This piece forms the floor, front wall and stern wall of the lower watertight box of an amphibious robot. Measure from the box's front face, centre plane and underside.

Two side plates, 550 long and 142 high with lower corners of 13 mm radius, stand with inner faces 130 either side of centre. A flange lies on top, at 142. Ribs cross the floor at 175 to 180 and 357 to 362.

Spigots of 9.8 mm enter the floor at 54 and 158 (both 106 off centre), 384 and 462 (90 off centre), and 206, 238, 298 and 330 on centre. Four of 19.8 mm enter the front, 115 off centre, 47 and 119 up; two of 9.8 mm enter the stern, 60 off centre, 47 up.

Brackish water presses with 0.1 MPa. A blow puts 1,500 N on the front spigots together. Two a year.

Three walls have to hold water out and locate eighteen spigots. I make them as one U from 5 mm 5052, laser-cut and bent up at both ends: two bends replace two welded corners, and 5052 bends, welds and stands brackish water.

The inside bend radius is 8 mm, so the outside is 13 and follows the side plates' corners. The width is 260, to stand between those plates with an open edge for the weld.

The ribs leave a longest floor panel of 183 mm. As a clamped plate it sees 0.44 × 0.1 × 183² / 25 = 59 MPa, just under the 65 or so at which weld-softened 5052 may begin to yield, so thinner sheet is out.

The holes are 10 and 20 mm, 0.2 over the spigots. They place each boss without a jig, and the weld round it seals the hole.

CAD program (CadQuery, mm):

```python
"""Hull tray. X runs aft from the middle of its length, Y across from the centre plane, Z up from the underside.

The lists below keep the robot's own places: x across, y aft, z up, with the tray's front face at y = 38 and its underside at z = 42.
"""

import cadquery as cq

SIDES = (1, -1)  # the +x side, then the -x side
HULL_L = 550
HULL_W = 270
HULL_Y0, HULL_Z0 = 38, 42
WALL, HULL_BEND = 5, 8
HULL_X, HULL_Y = HULL_W / 2, HULL_Y0 + HULL_L / 2
WALL_Z = 184
STUD_SPIGOT = (20, 23)  # diameter and length: the stud boss has most of its blind thread inside the hull
ANODE_X = 60
ANODE_Z = 89
SPIGOT = 10
AXLE_Z = 125
BLOCK_X = 115
STUD_Z = 36
TRAYS = {  # half width, y from, y to, screws
    "Power tray": (116, 80, 208, [(s * 106, y) for s in SIDES for y in (92, 196)]),
    "Drive tray": (100, 410, 512, [(s * 90, y) for s in SIDES for y in (422, 500)]),
    "Computer tray": (72, 63, 165, [(s * 61, y) for s in SIDES for y in (76, 152)]),
    "Tilt tray": (72, 198, 456, [(61, 311), *[(s * x, y) for s in SIDES for x, y in ((61, 209), (61, 378), (20, 446))]])}
BAR_SCREW_Y = (276, 336)
CRADLE_SCREW_Y = (244, 368)
FLOOR_BOSSES = [*TRAYS["Power tray"][3], *TRAYS["Drive tray"][3], *[(0, y) for y in BAR_SCREW_Y + CRADLE_SCREW_Y]]
ANODE_BOSSES = [(s * ANODE_X, ANODE_Z) for s in SIDES]
STUD_BOSSES = [(s * BLOCK_X, AXLE_Z + k * STUD_Z) for s in SIDES for k in SIDES]


def bent_block(length, z0, radius):
    """A block across the tray, from z0 up to the rim, with its two lower edges rounded."""
    return (
        cq.Workplane("XY", origin=(0, 0, z0))
        .box(length, 2 * (HULL_X - WALL), WALL_Z - HULL_Z0 - z0, centered=(True, True, False))
        .edges("|Y and <Z")
        .fillet(radius)
    )


def drill(plane, spots, d, depth):
    """Pins for holes that go down from a workplane."""
    return plane.pushPoints(spots).circle(d / 2).extrude(-depth)


tray = bent_block(HULL_L, 0, HULL_BEND + WALL).cut(bent_block(HULL_L - 2 * WALL, WALL, HULL_BEND))

floor = cq.Workplane("XY", origin=(0, 0, WALL))
front = cq.Workplane("YZ", origin=(WALL - HULL_L / 2, 0, 0))
back = cq.Workplane("YZ", origin=(HULL_L / 2, 0, 0))
tray = (
    tray
    .cut(drill(floor, [(y - HULL_Y, -x) for x, y in FLOOR_BOSSES], SPIGOT, WALL))
    .cut(drill(front, [(x, z - HULL_Z0) for x, z in STUD_BOSSES], STUD_SPIGOT[0], WALL))
    .cut(drill(back, [(x, z - HULL_Z0) for x, z in ANODE_BOSSES], SPIGOT, WALL))
)

result = tray
```
